Under the roof of a robot's clear dome hangs the antenna's hub, and a clear ring round it is wanted as an ornament that catches the light. The hub is 50 mm in diameter, with a 51 mm shoulder whose underside is the datum and against which the ring is pushed from below; the hub ends 11.8 mm lower. When someone leans on the dome the roof sinks with hub and ring toward a cube whose top, 14.3 mm below the datum, has an opening of 87 by 98 mm, and the ring must not strike its frame. It carries only its own weight, and 50 are made a year.

For a part that only has to catch light, thickness matters: a clear edge 5 mm high shows as a bright line, and the laser leaves it glossy without polishing. Acrylic sheet is the clearest choice that cuts this way.

The outside is 77 mm. The opening below is 87 mm at its narrowest, so the ring can sink into it with 5 mm to spare on each side when the roof gives.

The bore is 50.2 mm, which leaves 0.1 mm a side for glue and is still smaller than the 51 mm shoulder, so the shoulder sets the ring's height and keeps it level. The ring weighs about 16 g, little for a glued joint all round the hub.

The part in build123d (millimetres):

```python
"""Hub ring. Z = 0 is its underside; its top, at z = 5, meets the underside of the hub's shoulder."""

from build123d import *

TOP_HUB_D = 50
HALO_D = 77
HALO_T = 5
CUT = Mode.SUBTRACT
UP = (Align.CENTER, Align.CENTER, Align.MIN)


def rounds(d, z0, z1, at=((0, 0),), mode=Mode.ADD):
    """Upright bosses, or holes with mode=CUT."""
    with Locations(*[(x, y, z0) for x, y in at]):
        Cylinder(d / 2, z1 - z0, align=UP, mode=mode)


outside = HALO_D
inside = TOP_HUB_D + 0.2
t = HALO_T
holes = ()

with BuildPart() as p:
    rounds(outside, 0, t)
    for d, at in ([(inside, [(0, 0)])] if inside else []) + list(holes):
        rounds(d, 0, t, at, CUT)

result = p.part
```
